The fixed axle of a hub-motor wheel, held from one side by a robot's bracket. Distances in mm run from the bracket face.

- Bracket: eight equal places on a 25 circle; six M5 screws, two opposite 4 mm dowels.
- Lip seal, 35 bore, at 3 to 7; bearing, 35 bore, at 7.3 to 14.3. Both slide off over the bracket end.
- Stator carrier, 22 bore, at 31.3 to 44.8, fitted from the far end; key 6 × 6 × 14 centred at 38.8, in line with a dowel.
- Encoder board, 20.2 bore, at 47.9 to 49.5.
- Bearing, 15 bore, at 53.3 to 62.3, with washer and shim 2.05 thick before it.
- Central cable, 5.5 thick, in a 10.6 × 5 rubber bung at 11.3 to 16.3, under 10 of potting. Its seven wires leave sideways, above the key, between 18 and 31.
- Loads: 1,450 N across the small bearing; 21.5 N m.
- Wet floors; 3,000 a year.

Wet floors call for stainless steel, and 303 turns freely from bar. Bare, it is too soft for the running seal: it has about 200 HB, where a lip seal asks for 45 HRC, and grit would wear a groove under the lip. So the 35 mm journal is turned 0.1 mm under size, hard-chromed with all else masked, and ground to size. That leaves 0.05 mm of chrome at 800 HV or more, well over 45 HRC. The bracket end stays at 35 mm so that bearing and seal pass over it. A 38 mm collar behind stops the bearing. Both journals are ground in one holding, 0.014 mm under the bearing bores, with reliefs 1 mm wide at their shoulders.

From the far end the diameters rise from 15 to 20, 22 and 28 mm, so board and carrier slide on in turn, and the carrier stops against the 28 mm neck.

The cable enters a 14.5 mm mouth with one flat, 10 mm deep. Below it the bung stands on a ledge in a 10 mm seat, which squeezes it. The wires leave through a slot 8 × 11.5 mm. Sharp edges could cut the insulation, so the slot's mouth is broken by 0.5 mm all round, and a 7 mm ball cutter, let in through the slot, breaks its upper edge in the bore by as much. The slot's sides run into the bore at 160°, too blunt to cut. Were the slot 12 mm long, its broken mouth would reach the collar's fillet. The weakest section is at the keyway: 1,450 N × 25 mm = 36 N m, or 40 MPa on about 900 mm³, against a yield of 190 MPa.

The M5 threads are 8 mm deep.

CAD program (CadQuery, mm):

```python
"""Shaft. The bracket face is on top, at z = 66.3; the brief's distances run down from there."""

from math import cos, radians, sin, tan
import cadquery as cq

WIDTH = 66.3
BREAK, LEAD = 0.3, 0.5  # a broken edge, a lead-in
BIG = (35, 47, 7)
BIG_Z = 52
SMALL = (15, 32, 9)
SMALL_Z = 4
WAVE = (15.3, 20, 0.5)
END_FLOAT = 0.05  # all that a side load over the preload moves the wheel before it bears solid
SHIM = (15.1, 21, 1.5)  # DIN 988; graded from 1.2 to 2 in steps of 0.05, and picked to suit each wheel's measured stack
JOURNAL_PLAY = 0.014  # g6; the 35 journal is measured over its hard chrome, 0.05 thick as ground
WAVE_Z, WAVE_ROOM = SMALL_Z + SMALL[2], WAVE[2] + END_FLOAT
FLANGE_HOLES, FLANGE_PCD, BOLT_D, DOWEL_D = 8, 25, 5, 4
BOLT_TAP, BOLT_DRILL, DOWEL_DEPTH, DOWEL_DRILL = 8, 11, 8, 9
MOUTH_D = 14.5
MOUTH_FLAT = 5.5
MOUTH_CORNER = 2.5
MOUTH_DEPTH, BORE_D, BORE_Z = 10, 8.5, 37.5
BUNG_SEAT_D = 10
BUNG_Z = 50
COLLAR_D, COLLAR_Z, NECK_D, HUB_D, HUB_PLAY, PILOT_D = 38, 49.5, 28, 22, 0.05, 20
RELIEF_W, RELIEF_DEPTH, TIP_Z = 1, 0.3, 4.5  # the shim spans the relief
WIRE_SLOT_W, WIRE_SLOT_LONG, WIRE_SLOT_Z = 8, 11.5, 41.75
WIRE_MOUTH = [(-NECK_D / 2, 0, 0), (-1.25, 0, 0), (0.25, 1.5, 0.6)]  # place from the neck's surface, growth at each side and end: breaks the round neck's edge by 0.5
WIRE_BALL_D, WIRE_BALL_BACK = 7, 2.2  # the ball cutter that breaks the slot's upper edge in the bore by 0.5, and how far its centre stands back from that edge
KEY_W = 6
KEY_LONG = 14
KEY_Z = 27.5
KEY_SUNK = 3.5
SHOULDER_Z = WAVE_Z + WAVE_ROOM + SHIM[2]
MOUTH_Z = WIDTH - MOUTH_DEPTH
CARRIER_Z = 21.5
WEB_Z = 31
WEB_T = 4
WEB_TOP = WEB_Z + WEB_T


def slope(angle):
    return tan(radians(angle))


def polar(r, angle):
    return r * cos(radians(angle)), r * sin(radians(angle))


def turned(corners):
    """A solid turned about Z from its (r, z) corners."""
    return cq.Workplane("XZ").polyline(corners).close().revolve(360, (0, 0, 0), (0, 1, 0))


def blind_hole(d, core_d, full, depth, point=140):
    """A blind hole with a chamfered mouth, from z = 0 down: full width first, then the core, which ends in the drill's point."""
    core, mouth = core_d / 2, d / 2 + 0.2
    return turned([(0, 0), (mouth, 0), (d / 2, -0.2), (d / 2, -full), (core, -full), (core, -depth), (0, -depth - core / slope(point / 2))])


_tip, _journal, _hub = (SMALL[0] - JOURNAL_PLAY) / 2, (BIG[0] - JOURNAL_PLAY) / 2, (HUB_D - HUB_PLAY) / 2
SHAFT_LOWER = [(_tip - LEAD, TIP_Z), (_tip, TIP_Z + 2 * LEAD), (_tip, SHOULDER_Z - RELIEF_W), (_tip - RELIEF_DEPTH, SHOULDER_Z - RELIEF_W),
               (_tip - RELIEF_DEPTH, SHOULDER_Z), (PILOT_D / 2 - BREAK, SHOULDER_Z), (PILOT_D / 2, SHOULDER_Z + BREAK),
               (PILOT_D / 2, CARRIER_Z - 1), (_hub - LEAD, CARRIER_Z - 1), (_hub, CARRIER_Z), (_hub, WEB_TOP), (NECK_D / 2 - BREAK, WEB_TOP),
               (NECK_D / 2, WEB_TOP + BREAK), (NECK_D / 2, COLLAR_Z), (COLLAR_D / 2 - BREAK, COLLAR_Z), (COLLAR_D / 2, COLLAR_Z + BREAK)]
SHAFT_UPPER = [(COLLAR_D / 2, BIG_Z - BREAK), (COLLAR_D / 2 - BREAK, BIG_Z), (_journal - RELIEF_DEPTH, BIG_Z), (_journal - RELIEF_DEPTH, BIG_Z + RELIEF_W),
               (_journal, BIG_Z + RELIEF_W), (_journal, WIDTH - LEAD), (_journal - BREAK, WIDTH)]
BUNG_SEAT = [(BUNG_SEAT_D / 2 + BREAK, MOUTH_Z), (BUNG_SEAT_D / 2, MOUTH_Z - 3 * BREAK), (BUNG_SEAT_D / 2, BUNG_Z)]
BORE = [(BORE_D / 2, BUNG_Z), (BORE_D / 2, BORE_Z), (0, BORE_Z - BORE_D / 2 / slope(70))]

# The cable's opening in the flange: round, with one flat.
mouth_outline = (
    cq.Sketch()
    .circle(MOUTH_D / 2)
    .push([(MOUTH_FLAT + MOUTH_D / 2, 0)])
    .rect(MOUTH_D, 2 * MOUTH_D, mode="s")
    .reset()
    .vertices(">X")
    .fillet(MOUTH_CORNER)
)

FLANGE_ANGLES = [k * 360 / FLANGE_HOLES for k in range(FLANGE_HOLES)]
DOWEL_PLACES = [polar(FLANGE_PCD / 2, a) for a in FLANGE_ANGLES if a % 180 == 0]
BOLT_PLACES = [polar(FLANGE_PCD / 2, a) for a in FLANGE_ANGLES if a % 180]

flange = cq.Workplane("XY", origin=(0, 0, WIDTH))
thread = blind_hole(BOLT_D, BOLT_D - 0.8, BOLT_TAP, BOLT_DRILL).val()
dowel = blind_hole(DOWEL_D, DOWEL_D - 0.2, DOWEL_DEPTH, DOWEL_DRILL).val()

shaft = turned([(0, TIP_Z), *SHAFT_LOWER, *SHAFT_UPPER, (0, WIDTH)])
neck_corner = cq.selectors.BoxSelector(
    (-NECK_D / 2 - 1, -NECK_D / 2 - 1, COLLAR_Z - 0.1), (NECK_D / 2 + 1, NECK_D / 2 + 1, COLLAR_Z + 0.1), boundingbox=True
)
shaft = shaft.edges(neck_corner).fillet(1)

shaft = shaft.cut(flange.placeSketch(mouth_outline).extrude(-MOUTH_DEPTH))
mouth_edge = cq.selectors.BoxSelector(
    (-MOUTH_D, -MOUTH_D, WIDTH - 0.1), (MOUTH_D, MOUTH_D, WIDTH + 0.1), boundingbox=True
)
shaft = shaft.edges(mouth_edge).chamfer(BREAK)

shaft = (
    shaft.cut(turned([(0, MOUTH_Z), *BUNG_SEAT, *BORE]))
    .cut(flange.pushPoints(BOLT_PLACES).eachpoint(lambda loc: thread.moved(loc), True))
    .cut(flange.pushPoints(DOWEL_PLACES).eachpoint(lambda loc: dowel.moved(loc), True))
)

wire_sections = [
    cq.Workplane("YZ", origin=(NECK_D / 2 + at, 0, WIRE_SLOT_Z))
    .slot2D(WIRE_SLOT_LONG + 2 * end, WIRE_SLOT_W + 2 * side, 90)
    .val()
    for at, side, end in WIRE_MOUTH
]
shaft = shaft.cut(cq.Workplane(obj=cq.Solid.makeLoft(wire_sections, True)))

wire_ball = (
    cq.Workplane("XY")
    .sphere(WIRE_BALL_D / 2)
    .rotate((0, 0, 0), (0, 0, 1), 180)  # turned, so that the sphere's seam lies clear of the cut
    .translate((BORE_D / 2 - WIRE_BALL_BACK, 0, WIRE_SLOT_Z + WIRE_SLOT_LONG / 2 - WIRE_BALL_BACK))
)
shaft = shaft.cut(wire_ball)

key = cq.Workplane("YZ", origin=(HUB_D / 2 - KEY_SUNK, 0, KEY_Z)).slot2D(KEY_LONG, KEY_W, 90).extrude(KEY_W)
shaft = shaft.cut(key)

result = shaft
```
